- Keeps the pieces on a small motor shaft apart: one sits between bearing and brake hub, one between brake hub and encoder ring. With 120 motors a year, that makes 240.
- Shaft: 7.97 mm, with a flat that starts under the first spacer.
- Both gaps are 3.5 mm. Together with the hub they set the encoder's reading distance of 0.6 mm.
- The bearing's inner ring is 10.5 mm across its face; the outer ring stands still.
- The second spacer turns inside the encoder's fixed reader, which has a bore of 12 mm.
- 7,500 rpm. It carries no torque, as hub and ring sit on the flat.
- Put on by hand with retaining compound.

Length is what counts here, because it sets the encoder's distance. The spacer is turned from 6061 bar, parted off and then faced to 3.5 mm.

The outside is 10.2 mm. That keeps it on the bearing's inner ring, short of its 10.5 mm edge, and leaves 0.9 mm to the encoder's reader. The bore is 8.04 mm: it slides over shaft and flat, and the 0.07 mm of play holds the compound. Both edges of the bore have a 0.3 mm chamfer, so either end can go first.

The wall of 1.1 mm only has to be stiff enough to face and handle. Since no torque passes through, aluminium will do, and it adds little inertia to a rotor that starts and stops all day.

The model, in FreeCAD:

```python
"""J6 rotor spacer."""

import FreeCAD as App
import Part
from FreeCAD import Vector

SLIP = 0.04  # a spigot is this much under its bore
SPACER_L = 3.5
SPACER_WALL = 1.1
BEARING_BORE = 8

r = BEARING_BORE / 2

spacer = Part.makeCylinder(r + SPACER_WALL, SPACER_L).cut(Part.makeCylinder(r + SLIP / 2, SPACER_L))
bore_edges = [e for e in spacer.Edges if isinstance(e.Curve, Part.Circle) and e.Curve.Radius < r + SLIP]
spacer = spacer.makeChamfer(0.3, bore_edges)

result = spacer
Part.show(result)
```
